Each side of a pool cleaner carries a flat fin that meets the pool wall first. Design the soft edge for it, 60,000 a year, two to a cleaner.

The fin is two plates with a groove between them, 7.4 mm high at the cleaner's middle plane and opening 0.6° on each face. With x from the head's centre and y from the middle plane, the groove's floor runs through (-281.5, 9), (-270, 19.5), (-245, 29.5), (-210, 42), (-170, 51), (-138, 55), (-124, 52), (-112, 41) and (-104, 30) mm. The plates end at most 62 mm out. The floor is a 2.5 mm wall with windows 12.8 x 3.8 mm at x = -268, -238, -192 and -146, all open along y.

Left and right fins are mirror images. The edge is pushed in by thumb, without tools, and must not mark a liner. It works in chlorinated water and sun.

With mirrored fins, the cheapest answer is one piece that is the same above and below its middle plane: turned over, it fits the other side, and one mould serves all 60,000. It is injection moulded in TPU of 90 Shore A, soft enough for a liner. The grade is a polyether, since a polyester one breaks down in water, and it is UV-stabilised for the sun.

Its thickness follows the groove, from 7.3 mm at the middle plane to 8.3 mm at 50 mm out. Beyond that it thins toward a rounded rim, so that the edge gives first. At its widest it reaches about 79 mm, some 17 mm beyond the plates, so they stay clear of the wall.

Four tabs, 12 mm wide and 3.6 mm thick, all point along y and enter the windows in one push. The groove's floor slants, so each tab's catch follows that slant and bears evenly behind the wall. Only the middle 3 mm of a tab is barbed, 0.9 mm on each face, which keeps the push within a thumb's strength.

The part in CadQuery (millimetres):

```python
"""Fin bumper."""

import math
import cadquery as cq

wall = 2.5
draft = 0.6
play = 0.15
fin_groove = 7.4
fin_floor = [(-285, -4), (-281.5, 9), (-270, 19.5), (-245, 29.5), (-210, 42), (-170, 51), (-138, 55), (-124, 52), (-112, 41), (-104, 30)]
fin_bumper_edge = [(-294, 0), (-287, 15), (-272, 30), (-240, 50), (-200, 67), (-160, 77), (-130, 78), (-108, 70), (-97, 56), (-95, 41)]
fin_bumper_waist, fin_bumper_tip, fin_bumper_round = 50, (80, 2.7), 2.5  # it fills the groove out to this half width, and thins to this half thickness at its tip
fin_tabs_x = (-268, -238, -192, -146)
bumper_thick = 8
tab_wide, tab_thick, barb, barb_long = 12, 3.6, 0.9, 4
barb_wide = 3  # only the middle of a tab is barbed, so that a thumb presses it home
FAR = 900


def slope(degrees):
    return math.tan(math.radians(degrees))


def beside(curve, offset, shares):
    """Points to the left of a curve, at these shares of its length."""
    points = []
    for u in shares:
        along = curve.tangentAt(u)
        points.append(curve.positionAt(u) + cq.Vector(-along.y, along.x) * offset)
    return points


def plan(points):
    return [cq.Vector(x, -half) for x, half in points]


def fin_core(offset):
    """The plan inside the floor of the fin's groove, grown by an offset."""
    curve = cq.Edge.makeSpline(plan(fin_floor))
    count = max(round(curve.Length() / 8), 3)
    edge = beside(curve, -offset, [k / count for k in range(count + 1)])
    return cq.Workplane("XY").spline(edge).lineTo(edge[-1].x + 2, edge[0].y).close()


def floor_half(x, inset=0.0):
    """Half width of the fin groove's floor at x; with inset, of the inside of its wall."""
    curve = cq.Edge.makeSpline(plan(fin_floor))
    line = beside(curve, inset, [k / 200 for k in range(160)])
    a, b = next((a, b) for a, b in zip(line, line[1:]) if a.x <= x < b.x)
    return -(a.y + (b.y - a.y) * (x - a.x) / (b.x - a.x))


def catch_line(x):
    """The two ends of a fin tab's catch, on the slanting inside of the groove's floor."""
    return [cq.Vector(end, -floor_half(end, wall)) for end in (x - tab_wide / 2, x + tab_wide / 2)]


def barbed_tab(reach, wide):
    """A tab along x that snaps through a wall: section and width of its blade, and of its barbs, which catch at reach."""
    half = tab_thick / 2
    tip = (reach + barb_long, half - 0.6)
    taper_start = reach + 0.8 + (barb_long - 0.8) * barb / (barb + 0.6)
    blade = [(-6, half), (taper_start, half), tip]
    barbs = [(-6, half), (reach, half), (reach, half + barb), (reach + 0.8, half + barb), tip]
    return [(side + [(x, -y) for x, y in side[::-1]], width) for side, width in ((blade, wide), (barbs, barb_wide))]


def make_fin_bumper():
    """The left one; turned over, it is the right one."""
    root = fin_groove / 2 - 0.05
    waist, (tip_y, tip_half) = root + fin_bumper_waist * slope(draft), fin_bumper_tip
    edge = plan(fin_bumper_edge)

    section = (
        cq.Workplane("YZ")
        .moveTo(1, 0)
        .lineTo(1, root)
        .lineTo(-fin_bumper_waist, waist)
        .tangentArcPoint((-tip_y, tip_half), relative=False)
        .lineTo(-tip_y, 0)
        .close()
        .extrude(-FAR)
    )
    upper = (
        cq.Workplane("XY")
        .spline(edge)
        .lineTo(fin_floor[-3][0], edge[-1].y)
        .lineTo(fin_floor[-3][0], 0)
        .close()
        .extrude(bumper_thick)
        .cut(fin_core(play).extrude(bumper_thick))
        .intersect(section)
    )

    # only the upper edge of the rim is rounded
    middle = cq.Edge.makeSpline(edge).positionAt(0.5)
    on_rim = cq.Vertex.makeVertex(middle.x, middle.y, 1)
    rounded = (
        upper.faces()
        .sort(lambda f: f.distance(on_rim))[0]
        .edges()
        .filter(lambda e: e.Center().z > tip_half)
        .fillet(fin_bumper_round)
    )
    part = rounded.union(upper.mirror("XY"))

    for x in fin_tabs_x:
        a, b = catch_line(x)
        reach = wall - 0.5
        for shape, wide in barbed_tab(reach, tab_wide):
            run = (b - a) * (wide / tab_wide)
            origin = (a + b - run) * 0.5 + cq.Vector(0, play - reach)
            outline = cq.Workplane("YZ", origin=origin.toTuple()).polyline(shape).close().val()
            part = part.union(cq.Workplane(obj=cq.Solid.extrudeLinear(outline, [], run)))
    return part


result = make_fin_bumper()
```
